We need a tube that leads a robot joint's harness through its fast hollow shaft, and also carries the output's angle to an encoder at the rear. It is screwed to the output flange by three M3 screws on a 45 mm circle; that seat is the datum, with a 35.04 mm bore and an O-ring in its mouth. A lip seal for a 35 mm track, turning at 2,400 rpm in grease, runs at 25 to 30 mm. The motor shaft, 38 mm in bore, surrounds the tube from 45 to 133.5 mm and must not touch it. An encoder ring of 35 mm bore sits at 137.5 to 145 mm, and a 35 × 44 × 5 bearing at 145.8 to 150.8 mm. A plug of 21.6 × 7.4 mm with its latch must pass through, and the harness twists inside by a turn either way. 2,000 a year.

Four neighbours ask for a 35 mm outside, so the tube keeps one diameter from its flange to the rear bearing, 153.8 mm overall. That leaves 1.5 mm to the spinning shaft.

The seal's lip rubs at π × 0.035 × 40 = 4.4 m/s. Bare aluminium would wear there, so the tube is 42CrMo4, quenched and tempered, turned, nitrided 0.3 mm deep and lightly ground. Induction hardening would go right through so thin a wall and warp it; nitriding keeps the tube round, and leaves a tough core of 0.4 mm even with both faces hardened. Steel also allows a wall of 1 mm, which gives a 33 mm bore. The plug is about 23 mm across its corners and latch, so it passes with room for wires beside it.

The flange is 53 mm across and 3 mm thick, with three clearance holes. Its mouth is rounded to 2 mm, because the harness twists and rubs just there. The far end has a small chamfer outside, to lead the bearing on, and a broken edge inside. This end also enters the seal first, and there the 0.4 mm chamfer is too small: a lip of this size wants about 1.5 mm a side, more than the whole wall. So the tube goes in with a greased fitting cone plugged into its bore, at every refit too; without it the edge can cut the lip or fold it back. The cone is too wide for the output flange's 35.04 mm bore, so the tube is screwed to that flange first, then gets its cone, and both go into the joint together; for a refit the flange comes off with the tube. The cone widens from 32 to 35.7 mm and ends in a skirt 0.3 mm thick, which reaches 2 mm over the tube, so the lip steps down onto the track and never meets the chamfer. It clears the motor shaft by over 1 mm a side, and is pulled out at the rear before the encoder ring and the bearing go on.

CAD program (build123d, mm):

```python
"""Shoulder cable tube. z = 0 is the output face of the joint's housing; the flange's seat, the datum, lies at z = 4.5, and the tube runs on upward from it."""

import math
from dataclasses import dataclass
from functools import cache
from build123d import *

SKIRT_WALL = 11
SPIGOT_WALL = 6
RUN_GAP = 0.5
CAP_LAP = 2.5
NOTCH_DEPTH = 13
EFFICIENCY = 0.75  # of the gears
FLOOR_T = 12.5
CAN_WALL = 5.5
CAN_PILOT = 2
BEARING_W = 7
REAR_T = 4
REAR_LIP = 2.4
SHIM_T = 0.6
END_PLAY = 0.03
K5 = 0.004  # a ground bearing seat, on the radius
WINDING_RIM = 2
SHAFT_WALL, TUBE_WALL, TUBE_FLANGE = 6, 1, (9, 3)
TUBE_MOUTH_R = 2
BRAKE_H = 18
ENCODER_HUB = 8
READ_GAP = 0.5
READER_L = 10
READER_H = 8
TRACK_PITCH = 11
PLATE_T = 4
PLATE_HUB = 2
PLATE_LIP = (0.9, 1.2)
BOARD_T = 1.6
SPACER = (3.2, 7, 0.5)
WIDE_GROMMET = (7.5, 5.5)
BOARD_SCREW_ANGLE, SOCKET_BESIDE = 45, 12  # the brake's and both control sockets stand this far beside a board screw
WIDE_PHASE_PLUG = (39.6, 7.4, 9.9, 17)  # Micro-Fit 3.0, 2 x 12 ways
HEAVY_PLUG = (21.6, 7.4, 9.9, 17)  # Micro-Fit 3.0, 2 x 6 ways
WIRE_D = 1.6
PITCH = {3: 0.5, 4: 0.7, 5: 0.8, 6: 1, 10: 0.75, 25: 1.5}
CLEAR = {3: 3.4, 4: 4.5, 5: 5.5}
SINK_RELIEF, DRILL_POINT = 0.45, 0.3  # a drill that sinks a cone goes this far past the cone's edge; its point, in diameters
DOWN = (Align.CENTER, Align.CENTER, Align.MAX)


@dataclass(eq=False)
class Module:
    """One size of joint. z runs along its axis from the housing's output face to the cap; the side port points along x."""

    name: str
    r: float  # barrel and port
    port_z: float
    port_x: float
    seam_z: float  # the slanted cap seam, on the axis
    top: float
    cap_edge: float
    cap_draft: float
    cap_screw_r: float
    cap_angles: tuple
    radial_n: int
    wall: float
    port_wall: float
    window_r: float  # 0: the port is open
    gear_size: int
    ratio: int
    gear_d: float
    gear_l: float
    race_w: float
    brim_t: float
    spline_d: float
    cam_w: float
    out_pcd: float
    spline_pcd: float
    gear_m: int
    screw_l: tuple  # output and ledge screws, spline screws, cam screws
    web_t: float
    flange_t: float
    flange_r: float
    ledge_t: float
    ledge_r: float
    ledge_n: int
    stator_d: float
    stator_bore: float
    stack: float
    winding: float
    winding_room: float  # from the winding to the can's rim
    rotor_bore: float
    front_bearing: tuple  # number, bore, outside, width
    rear_bearing: tuple
    tube_bearing: tuple
    input_seal_d: float
    inner_seal_d: float
    brake_d: float
    post_l: float  # standoffs of the encoder plate
    bridge_screw: str  # button heads where the bridge ends close under the cap's recesses
    lead_d: float
    lead_grommet: tuple
    motor_plug: tuple
    motor_socket_in: float  # from the board's edge
    port_plug: tuple
    tube_plug: tuple
    board_hole_d: float  # lets the board come off over the tube's plugs
    gear_torque: tuple  # the mean load and the repeated peak that the gear may carry
    motor_torque: float  # all day
    brake_torque: float
    speed: float
    amps: float  # rms, at the gear's repeated peak
    grams: tuple  # gear unit, motor, brake

    def __post_init__(self):
        self.skirt_r = self.r - SKIRT_WALL
        self.bore_r = self.skirt_r - SPIGOT_WALL
        self.cup_r = self.gear_size * 1.27  # the size is the pitch circle in tenths of an inch
        self.race_r = self.spline_d / 2 + 2
        self.gear_z = RUN_GAP + self.web_t
        self.race_z = self.gear_z + self.race_w
        self.can_z = self.gear_z + self.gear_l
        self.cam_z = self.can_z - 1 - self.cam_w
        self.ledge_z = self.can_z + self.flange_t
        self.floor_z = self.can_z + FLOOR_T
        self.split_z = self.floor_z - CAN_PILOT  # where the can stands on the front flange
        self.stack_z = self.floor_z + 1.5 + self.winding
        self.rear_z = self.stack_z + self.stack + self.winding + self.winding_room
        self.brake_z = self.rear_z + REAR_T
        self.shim_z = self.brake_z - REAR_LIP - END_PLAY - SHIM_T
        self.hub_z = self.brake_z + BRAKE_H + 0.5
        self.shaft_z = (self.can_z - 3, self.hub_z + ENCODER_HUB - 1)
        self.plate_z = self.brake_z + self.post_l
        self.track_z = self.plate_z - READER_H - READ_GAP
        self.board_z = self.plate_z + PLATE_T + SPACER[2]
        self.socket_z = self.board_z + BOARD_T
        self.can_r = self.stator_d / 2 + CAN_WALL
        self.can_bore_r = self.stator_d / 2 - WINDING_RIM + 0.5
        self.can_screw_l = 5 * math.ceil((self.brake_z - self.split_z + 5) / 5)
        self.pilot_r = self.can_r + 0.5
        self.post_r = self.can_r - CAN_WALL / 2
        self.board_r = self.can_r + 2
        self.way_r = (self.board_r + self.r - self.wall) / 2 - 0.5  # cables pass between cartridge and wall
        self.lead_r = (self.brake_d + self.stator_d) / 4
        self.shaft_r = self.front_bearing[1] / 2
        self.hollow_r = self.shaft_r - SHAFT_WALL
        self.brake_seat_r = self.rear_bearing[1] / 2 - 0.5
        self.flats = 2 * self.brake_seat_r - 2
        self.encoder_seat_r = self.brake_seat_r - 1.5
        self.tube_d = self.tube_bearing[1]
        self.tube_end = self.plate_z + PLATE_T - PLATE_LIP[1]
        self.output_track_r = self.tube_bearing[2] / 2 + PLATE_HUB + 0.5 + READER_L / 2
        self.motor_track_r = self.output_track_r + TRACK_PITCH
        self.brim_ring_r = self.gear_d / 2 - 2 * self.gear_m  # O-rings, both inside their circles of screws
        self.brim_r = self.brim_ring_r - 1.5
        self.spline_ring_r = math.ceil(self.cup_r) + 1.5
        self.tube_z = self.gear_z - 6  # where the cable tube's flange lies on the output flange
        self.mouth_z = self.tube_z - TUBE_FLANGE[1]
        self.notch_z = self.top - NOTCH_DEPTH
        self.rim_z = self.seam_z + CAP_LAP
        self.plate_hole_r = self.tube_bearing[2] / 2 - PLATE_LIP[0]
        self.side_angle = BOARD_SCREW_ANGLE - math.degrees(math.asin(SOCKET_BESIDE / self.post_r))
        self.rated = min(self.gear_torque[0], round(self.motor_torque * self.ratio * EFFICIENCY))


SHOULDER = Module(
    "Shoulder", r=84, port_z=89, port_x=99, seam_z=148, top=196, cap_edge=11, cap_draft=1, cap_screw_r=72, cap_angles=(45, 135, 225, 315), radial_n=16,
    wall=3.5, port_wall=4.5, window_r=42, gear_size=32, ratio=120, gear_d=142, gear_l=42, race_w=26, brim_t=3.5, spline_d=110, cam_w=13, out_pcd=132, spline_pcd=100, gear_m=5, screw_l=(16, 30, 16),
    web_t=10, flange_t=7, flange_r=75, ledge_t=7, ledge_r=70, ledge_n=12,
    stator_d=115, stator_bore=80, stack=25, winding=6.5, winding_room=4, rotor_bore=58, front_bearing=(6810, 50, 65, BEARING_W), rear_bearing=(6809, 45, 58, BEARING_W), tube_bearing=(6707, 35, 44, 5),
    input_seal_d=58, inner_seal_d=52, brake_d=96, post_l=40, bridge_screw="Cap", lead_d=WIRE_D, lead_grommet=WIDE_GROMMET, motor_plug=WIDE_PHASE_PLUG, motor_socket_in=11, port_plug=HEAVY_PLUG, tube_plug=HEAVY_PLUG, board_hole_d=24,
    gear_torque=(281, 459), motor_torque=4.3, brake_torque=6, speed=120, amps=25, grams=(2600, 1290, 520))


def outline(corners):
    """Corners (r, z), (r, z, chamfer) or (r, z, 0, radius) of a closed section, as points (r, z, middle of the arc that leads there)."""
    points = []
    for k, (r, z, *edge) in enumerate(corners):
        here = Vector(r, z)
        back, on = ((Vector(*corners[i % len(corners)][:2]) - here).normalized() for i in (k - 1, k + 1))
        if len(edge) == 2:
            half = math.radians(back.get_angle(on)) / 2
            reach, middle = edge[1] / math.tan(half), here + (back + on).normalized() * edge[1] * (1 / math.sin(half) - 1)
            points += [(here + back * reach, None), (here + on * reach, (middle.X, middle.Y))]
        else:
            points += [(here + way * edge[0], None) for way in (back, on)] if edge else [(here, None)]
    return [(p.X, p.Y, middle) for p, middle in points]


def section(corners):
    """The half section of a round piece, in the plane XZ."""
    points = outline(corners)
    with BuildSketch(Plane.XZ) as sketch:
        with BuildLine():
            for (*a, _), (*b, middle) in zip(points, points[1:] + points[:1]):
                ThreePointArc(tuple(a), middle, tuple(b)) if middle else Line(tuple(a), tuple(b))
        make_face()
    return sketch.sketch


def polar(r, angle, z=0):
    return Rot(0, 0, angle) * Pos(r, 0, z)


def circle_of(r, n, z, start=0, under=False):
    """n places on a circle, looking up or, if under, down."""
    return [polar(r, start + 360 * k / n, z) * Rot(180 * under, 0, 0) for k in range(n)]


@dataclass
class Holes:
    """Holes that go down the z of each place. tap: depth of full thread; sink: diameter and depth of a counterbore; cone: diameter of a countersink, at the counterbore's floor if there is one."""

    name: str
    places: list
    d: float
    depth: float
    tap: float = 0
    ream: bool = False
    sink: tuple = None
    cone: float = 0
    through: bool = True

    def seats(self):
        return [at * Pos(0, 0, -self.sink[1]) if self.sink else at for at in self.places]


@cache
def sunk_cone(d, depth):
    """What a pointed drill and a countersink leave for a head that lies so deep."""
    r, meet = d / 2, SINK_RELIEF / (1 - 2 * DRILL_POINT)
    with BuildPart() as seat:
        revolve(section([(0, 0), (r, 0), (r, -depth - SINK_RELIEF), (r - meet, -depth - meet), (0, -depth - r)]), Axis.Z)
    return seat.part


def drill(*patterns):
    for holes in patterns:
        seat = holes.sink and holes.cone and sunk_cone(*holes.sink)
        with Locations(*holes.places):
            Cylinder((holes.d - PITCH[holes.d] if holes.tap else holes.d) / 2, holes.depth, align=DOWN, mode=Mode.SUBTRACT)
            if holes.tap:
                Cylinder(holes.d / 2, holes.tap, align=DOWN, mode=Mode.SUBTRACT)
            if seat:
                add(seat, mode=Mode.SUBTRACT)
            elif holes.sink:
                Cylinder(holes.sink[0] / 2, holes.sink[1], align=DOWN, mode=Mode.SUBTRACT)
            elif holes.cone:
                with Locations((0, 0, 0.5)):
                    Cone(0, holes.cone / 2 + 0.5, holes.cone / 2 + 0.5, align=DOWN, mode=Mode.SUBTRACT)


def tube_places(s, z):
    return circle_of(s.tube_d / 2 + TUBE_FLANGE[0] / 2 + 0.5, 3, z, 30, under=True)


def cable_tube_corners(s):
    r, rim, bore = s.tube_d / 2 + K5, s.tube_d / 2 + TUBE_FLANGE[0], s.tube_d / 2 - TUBE_WALL
    return [(bore, s.mouth_z, 0, TUBE_MOUTH_R), (rim, s.mouth_z), (rim, s.tube_z), (r, s.tube_z), (r, s.tube_end, 0.4), (bore, s.tube_end, 0.2)]  # the far chamfer only leads the bearing on; a fitting cone takes this end through the seal


def cable_tube_holes(s):
    return [Holes("screws", tube_places(s, s.mouth_z), CLEAR[3], TUBE_FLANGE[1])]


@cache
def make_cable_tube(s):
    """Of steel. Lines the spinning shaft for the harness, is the hardened and ground track of the inner seal, and takes the output's angle back to the encoder."""
    with BuildPart() as tube:
        revolve(section(cable_tube_corners(s)), Axis.Z)
        drill(*cable_tube_holes(s))
    return tube.part


result = make_cable_tube(SHOULDER)
```
